This stem lets a fitter focus and dim a pyrometer's sight: he pulls it out up to 5 mm and turns it freely. It runs in an anodised aluminium bore of 12 mm, 27 mm deep from its mouth, with full diameter from 1.5 mm inward. A 2.5 mm screw stands in the bore at 16 mm, its tip 4.45 mm from the axis, and must stop the stem before it comes out. A 9.5 x 1.5 O-ring has to seal the stem and hold it by friction. Outside the mouth an eyecup with an M10 x 0.75 thread, 8 mm deep, goes on. At the inner end the stem carries a polarising disc, 8 mm across and 2 mm thick. Quantity: 600 a year.

Brass C360 slides well in anodised aluminium and keeps thin walls when turned, so the stem is turned brass, blackened against glare. It is 11.94 mm in diameter, 0.06 mm under the bore, and reaches 26 mm in.

The O-ring groove is 9.6 mm in diameter at 8 to 10 mm. It squeezes the cord to 1.2 mm, or 20%, and with the stem fully out it is at 3 to 5 mm, still in full bore.

A second groove, 8 mm wide from 14.25 mm, takes the screw's tip. Its inner wall meets the screw after 5 mm; being turned all round, it leaves rotation free. At 8.6 mm diameter it clears the tip by 0.15 mm. Over the 7 mm light bore that leaves a wall of 0.8 mm, the thinnest place.

The disc sits in a recess 2.2 mm deep at the inner end. The outer end is a 6 mm spigot with an M10 x 0.75 thread, a runout groove, and a shoulder for the eyecup.

The part in OpenSCAD (millimetres):

```openscad
// Eyepiece tube.

$fn = 96;

SEAL_W = 2;  // grooves for cords of 1.5
FINE_RELIEF = 1.5;
M25_D = 2.5;
EYE_STROKE = 5;
DIMMER_D = 8;
GLASS_T = 2;
EYE_M = 10;
EYE_THREAD_L = 6;
EYE_BORE = 12;
STEM_L = 26;
LIGHT_D = 7;
STEM_D = EYE_BORE - 0.06;
GUIDE_SCREW_Z = 16;
GLASS_SEAT = GLASS_T + 0.2;
EYE_CHAMFER = 0.5;
STEM_CHAMFER = 0.3;

// Grooves: [d, start, width]
TRACK = [8.6, GUIDE_SCREW_Z - M25_D / 2 - 0.5, M25_D + EYE_STROKE + 0.5];
STEM_SEAL = [9.6, 8, SEAL_W];
STEM_RELIEF = [EYE_M - 1.2, -FINE_RELIEF, FINE_RELIEF];

// Corners: [radius, z]
STEM_OUT = [
    [EYE_M / 2 - EYE_CHAMFER, -EYE_THREAD_L],
    [EYE_M / 2, -EYE_THREAD_L + EYE_CHAMFER],
    [EYE_M / 2, 0],
    [STEM_D / 2, 0],
    [STEM_D / 2, STEM_L - STEM_CHAMFER],
    [STEM_D / 2 - STEM_CHAMFER, STEM_L]
];
STEM_IN = [
    [(DIMMER_D + 0.1) / 2, STEM_L],
    [(DIMMER_D + 0.1) / 2, STEM_L - GLASS_SEAT],
    [LIGHT_D / 2, STEM_L - GLASS_SEAT],
    [LIGHT_D / 2, -EYE_THREAD_L]
];

module half_section() {
    polygon(concat(STEM_OUT, STEM_IN));
}

module groove_section(groove) {
    translate([groove[0] / 2, groove[1]])
        square([groove[0] / 2, groove[2]]);
}

module tube() {
    rotate_extrude()
        difference() {
            half_section();
            for (groove = [STEM_SEAL, STEM_RELIEF, TRACK])
                groove_section(groove);
        }
}

tube();
```
